- Keeps oil in, and air and rain out, where a copper terminal stem leaves the top of its porcelain bushing.
- Stem: smooth, 20 diameter.
- The seal lies on the porcelain's flat top, which has a hole of 22. A porcelain cap, also with a hole of 22, presses it from above.
- Room: the cap's recess is 40 across. When the cap reaches its stop, 6.4 mm of height remain.
- It must seal on both flat faces and on the stem, even if it was oiled when fitted and slides freely.
- Pressure inside: -36 to +30 kPa.
- Mineral oil up to 90 °C inside, weather of -20 to 40 °C outside.
- No service for the transformer's whole life.
- Three per transformer, 900 a year.

Squeezing a flat ring seals its two faces, but it also makes the ring spread away from the stem. The bore has to allow for that.

At 8 mm thick, the ring is squeezed by a fifth in the 6.4 mm gap. If it slides freely, it then grows sideways by 1 / √0.8, or 12%. A bore of 20 would open to 22.4 and let go of the stem, and even 18 would reach 20.1. A bore of 17 grows only to 19.0, so it still grips the 20 mm shank. It is stretched by 18% when it is pushed on.

The outside is 32. Stretched and squeezed, it comes to about 36, which leaves nearly 2 mm a side in the 40 recess. The rubber must have that room, since it changes shape but not volume.

NBR withstands mineral oil. The ring is cut from sheet with a steel-rule die.

The model, in build123d:

```python
"""Large stem seal."""

from build123d import *

LV_STEM = (20, -94, 176)  # thread, lower end, upper end
STEM_SEAL_T = 8
STEM_SEAL = {12: (26, 10), 20: (32, 17)}  # outside and bore, drawn free; the ring is stretched over its stem, and still grips it when it is squeezed


def turned(outside, inside=(), edge=0, chamfers=()):
    """A round piece from steps (diameter, from, to); edge chamfers the outer rim at both ends, and chamfers (diameter, height, size) other rims."""
    with BuildPart() as piece:
        for steps, mode in ((outside, Mode.ADD), (inside, Mode.SUBTRACT)):
            for d, start, end in steps:
                with BuildSketch(Plane.XY.offset(start)):
                    Circle(d / 2)
                extrude(amount=end - start, mode=mode)
            if edge and mode == Mode.ADD:
                rims = piece.edges().filter_by(GeomType.CIRCLE).sort_by(Axis.Z)
                chamfer([rims[0], rims[-1]], edge)
        for d, height, size in chamfers:
            chamfer(piece.edges().filter_by(GeomType.CIRCLE).sort_by_distance((d / 2, 0, height))[0], size)
    return piece.part


def flat_ring(outside, bore, thickness):
    return turned([(outside, -thickness / 2, thickness / 2)], [(bore, -thickness / 2, thickness / 2)])


d = LV_STEM[0]

result = flat_ring(*STEM_SEAL[d], STEM_SEAL_T)
```
